Rental drones get pushed nose first into branches and shelf brackets, and this part cushions what stands on the nose's floor. Measured from the aircraft's centre, the floor plate ends 139 mm ahead and is 59.4 mm wide with 8 mm corner radii; two 5 mm standoffs rise from it 124 mm ahead and 25 mm to each side, and the camera's holders begin on those standoffs 10.1 mm above the floor. The camera's lens, 14 mm across and centred 19.5 mm above the floor, reaches 150 mm ahead, and up to 151 mm as it tilts upward; at its full tilt of 40° its rim stands 37 mm above the floor. Make 5,000 a year, replaceable without special tools.

Repeated knocks call for something that gives and comes back, so the bumper is moulded in TPU. It is a U-shaped bar 9.5 mm high: 6 mm thick across the front, where it should bend only a little, and 4.5 mm at the sides.

An eye at each end slips over a standoff with a 5.4 mm bore. The eyes are 10 mm high, so they just fill the space under the camera's holders and need no screw.

The front corners are rounded to 10 mm. A 7.4 mm post in each corner stands 2 mm proud of that curve, so that it meets a slanting branch before the bar does. The posts are 39 mm high, which is above the lens at full tilt. Each is braced by a 4 mm rib that runs 15 mm back along the side and is 27 mm high, to stay below the aircraft's top plate. The posts' lowest 18 mm are cored from below to a 3.7 mm bore, which lessens sinks where they join the sides; a much longer pin of that width could bend in the mould. The solid bar and the posts' tops may still sink a little, where nothing bears on them. Everything draws one way, so a plain open-and-shut mould will do.

The front face lies 19.5 mm ahead of the floor's edge and 7 mm ahead of the lens's furthest reach, and at the lens's height the posts lead it by 4 mm. A door frame or other upright edge therefore meets the bar before the lens, and a level branch meets the posts. A bar that ended 0.5 mm behind the floor's edge would lie 11.5 mm behind the level lens, and 12 mm posts would let a level branch pass over them and strike it.

Some limits remain. A knock that bends the bar or the posts further than their lead still reaches the lens. So does the end of a branch or shelf bracket that comes in above the bar and through the 39 mm between the posts. An upright edge more than 26.7 mm to one side of the middle still meets the floor plate's corner first. At full tilt the posts' tips stand some 60° to either side of the lens's axis, so a wide-angle camera shows them at the edges of its picture. With the lens level, the bar's top stands 40° to 50° below the axis, and may show at the picture's lower edge.

The part in CadQuery (millimetres):

```python
"""Nose bumper. A bowed bar with a round post at each end, slipped over the front standoffs; z = 0 on the floor."""

import math
import cadquery as cq

ARM_ANGLE = 30
ARM_SCREWS = (32, 50)
STANDOFF_Y = ARM_SCREWS[1] * math.sin(math.radians(ARM_ANGLE))
STANDOFF_X = (-124, -76, ARM_SCREWS[1] * math.cos(math.radians(ARM_ANGLE)), 90.5)
DRAFT = 1
EYE_D = 8.4
EYE_BORE = 5.4
BUMPER_H, BUMPER_POST, BUMPER_X = 9.5, (-152, 23, 7.4, 39), (-158.5, -152.5)  # posts: x, y, diameter, height; they and the bar lead the lens
BUMPER_RIB, BUMPER_CORE = (15, 4, 27), 18  # ribs behind the posts: length, thickness, height; depth of the posts' bores


def both(points):
    return [(x, side * y) for x, y in points for side in (-1, 1)]


STANDOFFS = both((x, STANDOFF_Y) for x in STANDOFF_X)

(x, y, d, height), (front, back), (length, thick, top) = BUMPER_POST, BUMPER_X, BUMPER_RIB
end, outer, inner = STANDOFF_X[0], y + 2.5, y - 2

bar = (
    cq.Workplane("XY")
    .moveTo(end, outer)
    .lineTo(front + 10, outer)
    .tangentArcPoint((front, outer - 10), relative=False)
    .lineTo(front, 10 - outer)
    .tangentArcPoint((front + 10, -outer), relative=False)
    .lineTo(end, -outer)
    .lineTo(end, -inner)
    .lineTo(back + 8, -inner)
    .tangentArcPoint((back, 8 - inner), relative=False)
    .lineTo(back, inner - 8)
    .tangentArcPoint((back + 8, inner), relative=False)
    .lineTo(end, inner)
    .close()
    .extrude(BUMPER_H, taper=DRAFT)
)

eyes = (
    cq.Workplane("XY")
    .pushPoints(STANDOFFS[:2])
    .circle((EYE_D + 0.4) / 2)
    .extrude(BUMPER_H + 0.5, taper=DRAFT)
)
posts = (
    cq.Workplane("XY")
    .pushPoints(both([(x, y)]))
    .circle(d / 2)
    .extrude(height, taper=DRAFT)
    .faces(">Z")
    .edges()
    .fillet(2)
)
ribs = (
    cq.Workplane("XY")
    .pushPoints(both([(x + length / 2, y + 0.25)]))  # along the middle of the side
    .rect(length, thick)
    .extrude(top, taper=DRAFT)
)

# Hollow the posts from below
cores = (
    cq.Workplane("XY")
    .pushPoints(both([(x, y)]))
    .circle(d / 4)
    .extrude(BUMPER_CORE, taper=DRAFT)
)
bores = (
    cq.Workplane("XY")
    .pushPoints(STANDOFFS[:2])
    .circle(EYE_BORE / 2)
    .extrude(2 * BUMPER_H, both=True)
)

result = bar.union(eyes).union(posts).union(ribs).cut(cores).cut(bores)
```
